- This fork joins one cross joint of a drive shaft to the shaft's tube by a weld.
- Datum: the joint centre, where the cup axis meets the shaft axis.
- Two bearing cups, 27.00 mm across, lie on the cup axis from 22.8 to 37.3 mm each side. Graded circlips, 1.1 to 1.5 mm thick and 28.4 mm across, hold them from outside.
- The cross is 66.2 mm over its trunnions and must tilt in before the cups.
- The tube begins 56 mm from the datum: 50 mm outside, bored 44.5 mm for 25 mm, with a 30 degree bevel and a 0.5 mm root face. The root gap is 2 mm.
- The opposite fork has 39 mm eyes, 82 mm over their faces, at right angles. It must swing 20 degrees in every direction.
- Load: 18.2 kN on each cup, in opposite directions, for a short time.
- Mud and water; 10,000 a year.

The part must both weld and hold press fits, so I choose C45, quenched and tempered to about 430 MPa yield. It needs preheating, but less care than an alloy steel. It is drop forged lying flat, parted through both eyes, with 5 degrees of draft.

The eyes are 39 mm across and bored to 26.97 mm, which grips the cups by 0.03 mm and leaves a 6 mm wall. A 1.6 mm groove takes the thickest circlip; its outer wall lies at 38.6 mm, so a 1.3 mm clip just meets the cup.

The eyes' inner faces are 48 mm apart, less than the cross's 66.2. So the inside of each nose is cut back by 5.5 mm, and the cross tilts in.

The throat is 33 mm deep and flares toward its sides to clear the other fork. Behind it the hub is solid and ends in a 44.54 mm collar with a tapered lead. The collar centres the tube and backs the weld, which carries the torque.

The part in CadQuery (millimetres):

```python
"""Tube yoke."""

from math import radians, tan
import cadquery as cq

TUBE_D = 50
SEAT_D, SEAT_LENGTH, LEAD = 44.5, 25, 0.5  # bored ends of the tube
BEAD_D, BEAD_WIDTH = 53, 9
VEE = 60
ROOT_GAP = 2
EYE_D, EYE_FACE, EYE_INSIDE, EYE_RIM = 39, 41, 24, 0.8
CUP_D = 27
EYE_BORE, EYE_CHAMFER = CUP_D - 0.03, 0.5  # 27 P7, tight on the cups of the standard cross
GROOVE_D, GROOVE_WIDTH = 28.4, 1.6  # takes the thickest of the graded circlips
JAW_ANGLE = 4  # the jaws open toward their tips
NOSE_FROM, NOSE_TO, NOSE_RELIEF, NOSE_R = -2, -12, 5.5, 6  # inside each eye's nose, so that the cross tilts in
DRAFT, EDGE_R = 5, 1.5
ARM_R, ARM_WIDTH, ARM_EDGE_R, HUB_BLEND = 38.5, 37, 3, 6
TUBE_FORK = dict(hub_d=BEAD_D, hub_at=48, hub_end=56, bend_at=10, width=59, throat=33, throat_r=18, flare=15)
YOKE_WELD = 55
COLLAR_D, COLLAR = SEAT_D + 0.04, SEAT_LENGTH  # centres the tube and backs the weld, which alone carries the torque
TAIL_D = 43
SPAN = 74.6  # over the cups
CLIP = 1.3
GROOVE_AT = SPAN / 2 + CLIP - GROOVE_WIDTH  # the circlip bears on the groove's outer wall
SLOPE = tan(radians(DRAFT))
BEVEL = tan(radians(VEE / 2))
HUB_BEVEL = [(-ROOT_GAP / 2, COLLAR_D / 2), (-ROOT_GAP / 2 - (TUBE_D - COLLAR_D) / 2 * BEVEL, TUBE_D / 2)]
WELD_COLLAR = [(COLLAR, TAIL_D / 2), (COLLAR - 4 * LEAD, COLLAR_D / 2), *HUB_BEVEL]
YOKE_COLLAR = [(YOKE_WELD + x, r) for x, r in (*WELD_COLLAR, (-BEAD_WIDTH / 2, TUBE_D / 2), (-BEAD_WIDTH / 2 - 3, TUBE_D / 2 + 3))]


def turned(profile, axis=(0, 1, 0)):
    """A solid of revolution through (r, z) about Z or (x, r) about X; axis: in the XZ workplane."""
    return cq.Workplane("XZ").polyline(profile).close().revolve(360, (0, 0, 0), axis)


def eye_bores():
    """What is cut from both eyes of a yoke: the seat of the cup and the groove of its circlip."""
    r, groove = EYE_BORE / 2, GROOVE_AT
    bore = turned([(0, 0), (r, 0), (r, groove), (GROOVE_D / 2, groove), (GROOVE_D / 2, groove + GROOVE_WIDTH), (r, groove + GROOVE_WIDTH),
                   (r, EYE_FACE - EYE_CHAMFER), (r + EYE_CHAMFER, EYE_FACE), (0, EYE_FACE)])
    return bore.mirror("XY", union=True)


def jaws(floor, radius, inside=EYE_INSIDE):
    """The room between the arms of a yoke, seen from the side."""
    opening = tan(radians(JAW_ANGLE))
    jaw = [(x, inside - x * opening + relief) for x, relief in ((-EYE_D, NOSE_RELIEF), (NOSE_TO, NOSE_RELIEF), (NOSE_FROM, 0), (floor, 0))]
    points = [*[(x, -z) for x, z in jaw], *jaw[::-1]]
    outline = cq.Wire.makePolygon([cq.Vector(x, z) for x, z in points], close=True)
    outline = outline.fillet2D(NOSE_R, [v for v in outline.Vertices() if NOSE_TO - 1 < v.X < NOSE_FROM + 1])
    return outline.fillet2D(radius, [v for v in outline.Vertices() if v.X > floor - 1])


def fork(hub_d, hub_at, hub_end, bend_at, width, throat, throat_r, flare):
    """An inner yoke as forged, from its eyes to the end of its hub; the parting is the plane y = 0."""
    def gap(inside, radius):
        halves = []
        for side in (1, -1):
            sections = [
                jaws(throat + y * tan(radians(flare)), radius, inside + y * SLOPE).moved(cq.Location(cq.Plane.XZ(origin=(0, -side * y, 0))))
                for y in (0, ARM_R)
            ]
            halves.append(cq.Solid.makeLoft(sections))
        return cq.Workplane(obj=halves[0]).union(cq.Workplane(obj=halves[1]))

    def is_cheek(face):
        return abs(face.normalAt().y) > 0.9

    eyes = (
        cq.Workplane("XY")
        .cylinder(2 * EYE_FACE, EYE_D / 2)
        .edges("%CIRCLE")
        .chamfer(EYE_RIM)
        .cut(gap(EYE_INSIDE, EDGE_R))
        .faces("%CYLINDER")
        .edges()
        .filter(lambda e: abs(e.Center().y) > 1)
        .fillet(EDGE_R)
    )
    outline = (
        cq.Workplane("XY")
        .moveTo(hub_at, hub_d / 2)
        .lineTo(hub_end, hub_d / 2)
        .lineTo(hub_end, 0)
        .lineTo(0, 0)
        .lineTo(0, ARM_R)
        .lineTo(bend_at, ARM_R)
        .tangentArcPoint((hub_at, hub_d / 2), relative=False)
        .close()
    )
    section = (
        cq.Sketch()
        .face(outline.val())
        .vertices(cq.selectors.NearestToPointSelector((hub_at, hub_d / 2, 0)))
        .fillet(HUB_BLEND)
    )
    wedge = (
        cq.Workplane("XY")
        .polyline([(0, -ARM_WIDTH / 2), (hub_end, -width / 2), (hub_end, width / 2), (0, ARM_WIDTH / 2)])
        .close()
        .extrude(EYE_FACE, both=True)
    )
    arms = (
        cq.Workplane("XY")
        .placeSketch(section)
        .revolve(360, (0, 0, 0), (1, 0, 0))
        .intersect(wedge)
        .faces("%PLANE")
        .filter(is_cheek)
        .edges()
        .filter(lambda e: e.Center().x > 1)
        .fillet(ARM_EDGE_R)
    )
    # the rim of the throat lies well inside the outline of the cheeks
    rim = cq.selectors.BoxSelector((-1, -ARM_R, 10 - ARM_R), (hub_at - 5, ARM_R, ARM_R - 10), boundingbox=True)
    return (
        arms.cut(gap(EYE_INSIDE + 0.5, throat_r))
        .faces("%PLANE")
        .filter(is_cheek)
        .edges(rim)
        .fillet(EDGE_R)
        .union(eyes)
    )


(end, _), (_, outside) = YOKE_COLLAR[0], YOKE_COLLAR[-1]
collar = cq.Workplane("YZ", origin=(YOKE_WELD, 0, 0)).circle(TUBE_D / 2).extrude(COLLAR)

result = (
    fork(**TUBE_FORK)
    .union(collar)
    .cut(turned([*YOKE_COLLAR, (end, outside)], (1, 0, 0)))
    .cut(eye_bores())
)
```
